The electronics box on a patient's back needs a rear cover that also keeps the battery still.

Datum: the box's rim plane, x to the right, y up, z outward from the box.

- Rim: corners (±48, −117), (±92, −43), (±92, 52), (±77, 66), rounded to 5 mm.
- M3 threads in the box at (±70, 59) and (±43, −109), for button-head screws 8 mm long with heads 5.7 mm across.
- Battery: 112 × 68 mm, centred at (0, 24). A foam pad, 90 × 60 × 6 mm, lies on it, with its free top at z = −12.2. It should be pressed in by about 2 mm. Two holders, screwed into the box, take the battery's ends and keep it from sliding sideways, up or down.
- The wearer leans on chairs and brushes past door frames.
- Low weight, wiped daily, opened to remove the battery.
- Quantity: 100 a year.

Leaning on chairs asks for a domed, smooth back, and low weight for a thin one. The shell follows the box's rim for 7 mm, draws in by 3 mm up to a height of 10 mm, then rises by 4 mm more to a crown set in by 24 mm. That slope stiffens a wall of only 1.6 mm and lets it slide past edges.

Three ribs, 50 mm long and 1.6 mm thick, reach down to z = −14.2. They press the foam in by 2 mm, so closing the box holds the battery down in its holders without a strap or more screws. The holders, not the ribs, keep it from sliding.

Each screw runs in an 11 mm post with a 7 mm well, and its head rests 3 mm above the rim. The heads lie below the surface, away from the wearer's chair, and 8 mm screws still reach 5 mm into the box.

Printed in PA12 and painted, ribs, posts and dome are one piece. At 100 a year a mould of this size wouldn't pay.

The part in CadQuery (millimetres):

```python
"""Rear shell."""

import cadquery as cq

SHIELD = [(48, -117), (92, -43), (92, 52), (77, 66)]
BOX_DEEP = 40
BOX_WALL = 1.8
BOX_CORNER_R = 5
REAR_RIM, REAR_CROWN, CROWN_INSET, REAR_WALL = 10, 4, 24, 1.6
BOX_SCREWS = [(s * x, y) for s in (-1, 1) for x, y in ((70, 59), (43, -109))]
BATTERY, BATTERY_AT, BATTERY_PAD_T, BATTERY_PAD_SQUEEZE = (112, 68, 20), (0, 24), 6, 2


def outline(corners, radius):
    """A polygon with rounded corners."""
    return cq.Sketch().polygon(corners + corners[:1]).vertices().fillet(radius).reset()


def both_sides(half):
    return half + [(-x, y) for x, y in reversed(half)]


BATTERY_TOP = BOX_WALL + BATTERY[2]


def rear_body(inset):
    def section(shrink, z):
        middle, half = (SHIELD[0][1] + SHIELD[-1][1]) / 2, SHIELD[1][0]
        share = 1 - shrink / half
        corners = [(x * share, middle + (y - middle) * share) for x, y in both_sides(SHIELD)]
        return outline(corners, BOX_CORNER_R - inset).moved(cq.Location((0, 0, z)))

    rim = REAR_RIM - inset
    return (
        cq.Workplane("XY")
        .placeSketch(
            section(inset, 0),
            section(inset, rim - 3),
            section(inset + 1, rim - 1),
            section(inset + 3, rim),
            section(CROWN_INSET, rim + REAR_CROWN),
        )
        .loft(ruled=True)
    )


REAR_SEAT = 3

posts = cq.Workplane("XY").pushPoints(BOX_SCREWS).circle(5.5).extrude(REAR_RIM + REAR_CROWN)

# ribs that hold the battery down
ribs = (
    cq.Workplane("XY", origin=(0, 0, BATTERY_TOP + BATTERY_PAD_T - BATTERY_PAD_SQUEEZE - BOX_DEEP))
    .pushPoints([(BATTERY_AT[0] + x, BATTERY_AT[1] - 4) for x in (-30, 0, 30)])
    .box(REAR_WALL, 50, 40, centered=(True, True, False))
)

room = rear_body(REAR_WALL / 2).union(cq.Workplane("XY").rect(150, 118).extrude(-30))

seats = cq.Workplane("XY", origin=(0, 0, REAR_SEAT)).pushPoints(BOX_SCREWS)

result = (
    rear_body(0)
    .cut(rear_body(REAR_WALL))
    .union(posts.union(ribs).intersect(room))
    .cut(seats.circle(3.5).extrude(12, combine=False))
    .cut(
        cq.Workplane("XY")
        .pushPoints(BOX_SCREWS)
        .circle(2)
        .extrude(REAR_SEAT)
    )
)
```
